Round a welding extruder's 24 mm barrel, this shroud leads air at 350 °C to the welding end in front, and farther back keeps fingers off a 400 W coil heater but lets heat out. From the shoulder of the front ring, which takes a 43 mm tube 4 mm deep, an air elbow of 24 mm bore joins from below at 26.9 mm; a 41 mm disc closes the air space from 41.5 to 43.5; the coil lies from 47 to 99; a clamp collar from 103 to 116 has bosses 13 mm wide that reach 20.8 mm from the axis at left and right, the right one taking an 8 mm lever afterwards; and a flange with a 43 mm hole, faced after joining, ends at 127. It slides on from the front, helps to carry an air unit of about 1 kg (10 N), and is made 3,000 times a year.

Hot air in front and a bare heater behind call for a thin tube that doesn't scale, so this is 1 mm 304 sheet, laser cut flat with all its openings, rolled to 43 mm and welded along the seam. 

Ahead of the disc the only opening is the 24 mm air port, so nearly all the air leaves forward. Behind it are slots 31 mm long and 5 mm wide, too narrow for a finger: twelve in the front row, and eight in the rear row, which leaves room for two notches.

The notches, 16 mm wide and 25.5 mm deep, are open at the rear end. The collar's bosses reach 20.8 mm out and the tube's inside only 20.5 mm, so without them it couldn't slide on. The lever later passes through one.

At 126.5 mm the tube stops 0.5 mm short of the flange's rear face, so the facing cut doesn't have to take the tube's end with it.

The model, in CadQuery:

```python
"""Jacket."""

import math
import cadquery as cq

JACKET_X, JACKET_D, JACKET_T = 30, 43, 1
SLOT_ROWS, SLOT_L, SLOT_W, SLOT_COUNT, NOTCH_X, NOTCH_W, NOTCH_R = (90.5, 126.5), 31, 5, 12, 131, 16, 1.5
JACKET_SHORT = 0.5
JACKET_FLANGE_X = 155
JACKET_FLANGE_T = 2
BLOWER_AT, BLOWER_TILT = (253.5, 0, -127), 23
HEATER_END = 180
ELBOW_R = 28
ELBOW_LEAD = 12
AIR_PORT_D = 24
ELBOW_CAP = 3
COLLAR_X = JACKET_FLANGE_X + JACKET_FLANGE_T
JACKET_L = COLLAR_X - JACKET_SHORT - JACKET_X

TILT = math.radians(BLOWER_TILT)
ELBOW_X = (
    BLOWER_AT[0]
    - (HEATER_END + ELBOW_CAP + ELBOW_LEAD) * math.cos(TILT)
    - ELBOW_R * (1 - math.sin(TILT))
)


def jacket_slots():
    """Station and angle of each slot; the rear row leaves room for the two notches."""
    angles = [(k + 0.5) * 360 / SLOT_COUNT for k in range(SLOT_COUNT)]
    return [(x - JACKET_X, angle) for x in SLOT_ROWS for angle in angles if x == SLOT_ROWS[0] or 30 < angle % 180 < 150]


jacket = (
    cq.Workplane("XY")
    .circle(JACKET_D / 2)
    .circle(JACKET_D / 2 - JACKET_T)
    .extrude(JACKET_L)
)

for z, angle in jacket_slots():
    slot = (
        cq.Workplane("YZ", origin=(JACKET_D / 2, 0, z))
        .slot2D(SLOT_L, SLOT_W, 90)
        .extrude(3, both=True)
        .rotate((0, 0, 0), (0, 0, 1), angle)
    )
    jacket = jacket.cut(slot)

notches = (
    cq.Workplane("XY", origin=(0, 0, JACKET_L))
    .box(2 * JACKET_D, NOTCH_W, 2 * (JACKET_X + JACKET_L - NOTCH_X))
    .edges("|X")
    .fillet(NOTCH_R)
)
air_port = (
    cq.Workplane("XZ", origin=(0, 0, ELBOW_X - JACKET_X))
    .circle(AIR_PORT_D / 2)
    .extrude(JACKET_D)
)

result = jacket.cut(notches).cut(air_port)
```
